A motor's power socket sits in a small cast box with a cast cap, and the joint between them must keep out dust and water jets (IP65). Sizes are from the middle of the joint, along and across it.
- Box: about 103 mm long and 67 mm wide outside, open to about 60 mm wide, with a solid pad under each screw.
- Cap: 102 × 68.6 mm outside; opening 92 × 48 mm.
- Two M3 screws at 0 along, 29 mm to either side, tightened to 0.7 N m. They pass through the joint.
- Both faces are left as cast.
- Leads pass through the middle when the cap is fitted.
- 3,000 a year.

Two as-cast faces and only two screws call for a soft, thick seal. NBR sheet of 50 Shore A, 2 mm thick, closes to about 1.5 mm: the screws give some 2.3 kN in all, or 1.8 MPa on the 1,300 mm² or so of gasket that bears on the box's walls and pads. That squeeze takes up the unevenness of the castings.

The outline is 102 × 68 mm, close to the joint's. The opening is 93 × 58 mm, which leaves a strip 4.5 to 5 mm wide that covers the box's walls and keeps the middle free for leads.

Each screw stands at the inner edge of that strip, so a tab 12 mm wide reaches in round its 3.4 mm hole. It seals the screw and keeps the gasket in place during fitting. A steel-rule die cuts outline, opening and holes in one stroke.

CAD program (build123d, mm):

```python
"""Cap gasket."""

from build123d import *

CLEAR = {3: 3.4, 4: 4.5, 5: 5.5, 6: 6.6, 8: 9.0}
BLOCK_HALF = 34
LID_SCREW_Y = 29
LID_BAND_T = 6.5
LID_H = 37
LID_GASKET = 2.0
LID_BAND = [(0, -51, 51, 34.3), (1.5, -50.9, 50.9, 34.2), (LID_BAND_T, -47, 45.5, 34)]
LID_ROOM = [(0, -45.5, 46.5, 24), (LID_H - 3, -16.5, 0, 22)]
LID_SCREWS = [(0, LID_SCREW_Y), (0, -LID_SCREW_Y)]

with BuildPart() as gasket:
    with BuildSketch():
        RectangleRounded(2 * LID_BAND[0][2], 2 * BLOCK_HALF, 1.5)
        RectangleRounded(2 * LID_ROOM[0][2], 2 * LID_SCREW_Y, 3, mode=Mode.SUBTRACT)
        with Locations(*LID_SCREWS):
            RectangleRounded(12, 2 * (BLOCK_HALF - LID_SCREW_Y), 3)
            Circle(CLEAR[3] / 2, mode=Mode.SUBTRACT)
    extrude(amount=LID_GASKET)

result = gasket.part
```
